Each front arm of a folding tricopter needs a hinged root. Datum: the vertical pivot axis, midway between two plates whose inner faces are 25 mm apart; x runs outward along the arm.

- Turns through 150° by hand on a fixed 5.47 mm steel sleeve.
- Grips a 13.5 mm laminate tube, axis at mid-height, from x = 4. A 0.8 mm collar, 13.4 mm across, sits behind the tube's end.
- A vertical 3.9 mm lock post crosses the tube at x = 15 and is pulled to x = 19.5. When seated, it is guided sideways near both plates; when pulled, it moves freely and stops.
- Three 2.3 mm motor leads run from the tube past the sleeve.
- Loads: 30 N up at x = 205 in a landing; 10 N sideways at x = 254.
- 1,000 a year, outdoors.

The block has to hinge, clamp and guide in one piece, so I mill it from 6061-T6 and anodise it.

A 9 mm boss at each end of the pivot hole makes the height 24.9 mm. Only the bosses rub on the plates, with 0.1 mm of play. The tube's seat is 13.55 mm, up to a shoulder for the collar. An 11.5 mm bore continues inward and leaves 3 mm on each side of the sleeve for the leads.

The upper post slot is 3.95 mm wide and ends where the pulled post must stop. The lower slot, with a 1.5 mm slit running on to the front, parts the underside into two jaws. An M2.5 screw at x = 23.5 draws them onto the tube. That slot starts at 4.2 mm, so tightening brings it close to the seated post. Toward the screw, where the jaws close most, it widens to 4.5 mm and leaves the pulled post free.

CAD program (FreeCAD, mm):

```python
"""Root block."""

import FreeCAD as App
import Part
from FreeCAD import Vector

BOOM_D = 13.5
SLIT_BORE = BOOM_D + 0.05
GAP = 25
M25_CLEAR = 2.7
LEAD_IN = 0.4
LOCK_AT, LOCK_TRAVEL = 15, 4.5
POST_D = 3.9
NOTCH_SPARE = 0.6
PIVOT_HOLE = 5.5
COLLAR_T = 0.8
BOSS_D, BOSS_H, ROOT_PLAY = 9, 0.8, 0.1  # the block runs on the plates by a boss at each end of its pivot hole
ROOT_BACK, ROOT_FRONT, ROOT_W, ROOT_H = -5, 27, 18, GAP - 2 * BOSS_H - ROOT_PLAY
BOOM_ROOT, LEAD_BORE, MOUTH_R = 4, 11.5, 1.5
ROOT_WINDOW, ROOT_WINDOW_AT = (14, 8, 2.2), 14
SLIT = 1.5
GUIDE_W = POST_D + 0.05  # the post's slot on top
JAW_ROOT, JAW_GAP = 5, POST_D + 0.3  # its slot in the underside, which parts the jaws; the pinch screw narrows it
JAW_RELIEF_L, JAW_RELIEF_W = 8, POST_D + 0.6  # toward the screw, where the jaws close most, it is wider, so that the pulled post stays free
ROOT_SCREW = (23.5, -9.2)
LINER_AT = BOOM_ROOT - COLLAR_T
SIDES = (1, -1)
LOCK_IN, LOCK_OUT = LOCK_AT - NOTCH_SPARE, LOCK_AT + LOCK_TRAVEL
LOCK_MID = (LOCK_IN + LOCK_OUT) / 2


def slot(x, length, width):
    r = width / 2
    x0, x1 = x - length / 2 + r, x + length / 2 - r
    return Part.Face(Part.Wire([
        Part.LineSegment(Vector(x0, -r, 0), Vector(x1, -r, 0)).toShape(),
        Part.Arc(Vector(x1, -r, 0), Vector(x1 + r, 0, 0), Vector(x1, r, 0)).toShape(),
        Part.LineSegment(Vector(x1, r, 0), Vector(x0, r, 0)).toShape(),
        Part.Arc(Vector(x0, r, 0), Vector(x0 - r, 0, 0), Vector(x0, -r, 0)).toShape(),
    ]))


def stepped_seat(body, front, root, back):
    """A boom's seat from the front face to its shoulder, and the leads' way on through the block to a rounded mouth."""
    at, inward = Vector(front, 0, 0), Vector(-1, 0, 0)
    body = body.cut(Part.makeCylinder(SLIT_BORE / 2, front - root, at, inward))
    body = body.cut(Part.makeCone(SLIT_BORE / 2 + LEAD_IN, SLIT_BORE / 2, LEAD_IN, at, inward))
    body = body.cut(Part.makeCylinder(LEAD_BORE / 2, front - back, at, inward))
    mouth = [e for e in body.Edges if isinstance(e.Curve, Part.Circle) and abs(e.CenterOfMass.x - back) < 0.01]
    return body.makeFillet(MOUTH_R, mouth)


def pinch_screw(body, at, width):
    """M2.5 across a slit: clear on the +y side, tapped on the other."""
    middle = Vector(at[0], 0, at[1])
    body = body.cut(Part.makeCylinder(M25_CLEAR / 2, width / 2, middle, Vector(0, 1, 0)))
    return body.cut(Part.makeCylinder(2.5 / 2, width / 2, middle, Vector(0, -1, 0)))


def root_window():
    length, height, radius = ROOT_WINDOW
    window = Part.makeBox(length, 2 * ROOT_W, height, Vector(ROOT_WINDOW_AT - length / 2, -ROOT_W, -height / 2))
    corners = [e for e in window.Edges if e.BoundBox.YLength > ROOT_W]
    return window.makeFillet(radius, corners)


def root_post_slot(side):
    """Both guide the seated post, so that both plates share its load; the one below also parts the jaws."""
    if side > 0:
        return [slot(LOCK_MID, LOCK_OUT - LOCK_IN + GUIDE_W, GUIDE_W)]
    return [
        slot((JAW_ROOT + LOCK_OUT) / 2, LOCK_OUT - JAW_ROOT, JAW_GAP),
        slot(LOCK_OUT + (JAW_GAP - JAW_RELIEF_L) / 2, JAW_RELIEF_L, JAW_RELIEF_W),
    ]


block = Part.makeBox(ROOT_FRONT - ROOT_BACK, ROOT_W, ROOT_H, Vector(ROOT_BACK, -ROOT_W / 2, -ROOT_H / 2))
boss_top = ROOT_H / 2 + BOSS_H
block = block.fuse(Part.makeCylinder(BOSS_D / 2, 2 * boss_top, Vector(0, 0, -boss_top))).removeSplitter()
block = stepped_seat(block, ROOT_FRONT, LINER_AT, ROOT_BACK)
block = block.cut(root_window())
for side in SIDES:
    for face in root_post_slot(side):
        block = block.cut(face.extrude(Vector(0, 0, side * ROOT_H)))
block = block.cut(Part.makeBox(ROOT_FRONT, SLIT, ROOT_H, Vector(LOCK_MID, -SLIT / 2, -ROOT_H)))
block = block.cut(Part.makeCylinder(PIVOT_HOLE / 2, 2 * boss_top + 2, Vector(0, 0, -boss_top - 1)))
block = block.cut(Part.makeCone(PIVOT_HOLE / 2, PIVOT_HOLE / 2 + LEAD_IN, LEAD_IN, Vector(0, 0, boss_top - LEAD_IN)))
block = pinch_screw(block, ROOT_SCREW, ROOT_W)

result = block.removeSplitter()
Part.show(result)
```
